Design the SMA905 ferrule that ends a fibre inside a vacuum chamber and carries its glass seal. Datum: the end face of its 430 stainless tube, z = 0, tip outward.
- Tube: 6.47 mm outside, seat 4.80 mm by 6 deep, joined vacuum-tight.
- Mating sleeve: needs a pin 3.17 by 9.81 mm and a stop shoulder at z = 5.5; its mouth may reach 1.5 mm behind that.
- Nut: bore 5.7, back at z = 1, spins on this part. A C-clip, 5.3 inside and 0.6 wide, at z = 2.2 to 2.8, holds it against 240 N and closes to 4.9 inside during fitting.
- Fibre: 0.66 mm, bare for 5.5 mm from the tip, then 0.71 and bowing up to 0.7 mm off axis by z = -2.5.
- Seal: 4.1 mm³ of solder glass, 4.7 ppm/K, from a ring 1.46 mm across.

Bakes reach 250 °C. No crevice may face the vacuum. 500 a year.

Glass is strong when squeezed, so the steel must shrink more than its 4.7 ppm/K. Stainless 430, at 10.5, does that and welds to a tube of its own kind. The part is turned, and the pin is finished true to the fibre bore.

The 0.7 mm bore is only 1 mm long: enough to centre the fibre, short enough for molten glass to fill to the face. A funnel leads to a 1.5 mm bore, where the ring drops in and melts to 4 mm from the tip. Further back the bore opens to 2.8, so the bowed fibre runs free.

Outside, a 6.47 foot matches the tube for a butt weld, and a 4.77 pilot, 2.5 long, centres it. The nut turns on a 5.65 journal. The clip's groove is 4.8 across, just deep enough for the closed clip. The clip bears on 0.175 mm of its wall, at about 90 MPa under 240 N. For the last 2 mm before the shoulder the body is only 4.55, which lets a recessed sleeve pass.

CAD program (CadQuery, mm):

```python
"""Vacuum ferrule. Its short guide centres the fibre at the face; the glass lies behind it, out of harm's way."""

from math import radians, tan
import cadquery as cq

FLANGE_BORE = 6.5
WELD_PLAY, LEAD_IN, EDGE, DRILL_POINT = 0.03, 0.3, 0.15, 140
BARREL_D = FLANGE_BORE - WELD_PLAY
VACUUM_SEAT_D = 4.8
PIN_D, PIN_L, PIN_CHAMFER = 3.17, 9.81, 0.4
THREAD_CORE = 5.7
BODY_D, BODY_L = 4.55, 4.5  # the shoulder that the mating sleeve stops on
SLEEVE_ROOM = 2  # behind the shoulder, for a sleeve with a recessed mouth
VACUUM_PILOT_L = 2.5
FOOT_L = 1
FIBRE_BORE = 0.7
VACUUM_GUIDE_L = 1
RELIEF_D, FUNNEL, ENTRY_D, ENTRY_Z = 1.5, 118, 2.8, 3.5  # it widens in two steps behind the guide
SHOULDER_Z = FOOT_L + BODY_L
TIP_Z = SHOULDER_Z + PIN_L
VACUUM_FERRULE = (BARREL_D, VACUUM_SEAT_D - WELD_PLAY, VACUUM_PILOT_L, VACUUM_GUIDE_L)
NUT_BORE = THREAD_CORE
NUT_LIP = 1
NUT_FLOAT = 0.2
CLIP_W = 0.6
JOURNAL_D, JOURNAL_Z = NUT_BORE - 0.05, SHOULDER_Z - SLEEVE_ROOM  # the nut turns on this part of the ferrule
GROOVE_D, GROOVE_W = 4.8, 0.7  # in the journal, deep enough for the closed clip
CLIP_Z = FOOT_L + NUT_LIP + NUT_FLOAT + CLIP_W / 2
GROOVE_Z = CLIP_Z + CLIP_W / 2 - GROOVE_W


def point(d, angle=DRILL_POINT):
    """Height of the cone that a drill leaves."""
    return d / 2 / tan(radians(angle / 2))


def half(*corners):
    """Corners of a turned section, given as diameter and height."""
    return [(d / 2, z) for d, z in corners]


def rims(part, d, *heights):
    """The circular edges of one diameter at these heights."""
    return part.edges("%CIRCLE").filter(
        lambda e: abs(2 * e.radius() - d) < 0.001 and any(abs(e.Center().z - z) < 0.001 for z in heights))


def ferrule_body(foot_d, pilot_d, pilot_l, guide_l):
    """The foot's weld face on z = 0, tip up."""
    guide_z = TIP_Z - guide_l
    ferrule = (
        cq.Workplane("XZ")
        .polyline(half((ENTRY_D, -pilot_l), (pilot_d, -pilot_l), (pilot_d, 0), (foot_d, 0), (foot_d, FOOT_L),
                       (JOURNAL_D, FOOT_L), (JOURNAL_D, GROOVE_Z), (GROOVE_D, GROOVE_Z),
                       (GROOVE_D, GROOVE_Z + GROOVE_W), (JOURNAL_D, GROOVE_Z + GROOVE_W),
                       (JOURNAL_D, JOURNAL_Z), (BODY_D, JOURNAL_Z), (BODY_D, SHOULDER_Z),
                       (PIN_D, SHOULDER_Z), (PIN_D, TIP_Z), (FIBRE_BORE, TIP_Z), (FIBRE_BORE, guide_z),
                       (RELIEF_D, guide_z - point(RELIEF_D - FIBRE_BORE, FUNNEL)),
                       (RELIEF_D, ENTRY_Z + point(ENTRY_D - RELIEF_D, FUNNEL)), (ENTRY_D, ENTRY_Z)))
        .close()
        .revolve(360, (0, 0, 0), (0, 1, 0))
    )
    ferrule = rims(ferrule, PIN_D, TIP_Z).chamfer(PIN_CHAMFER)
    ferrule = rims(ferrule, BODY_D, SHOULDER_Z).chamfer(EDGE)
    return rims(ferrule, pilot_d, -pilot_l).add(rims(ferrule, JOURNAL_D, JOURNAL_Z)).chamfer(LEAD_IN)


result = ferrule_body(*VACUUM_FERRULE)
```
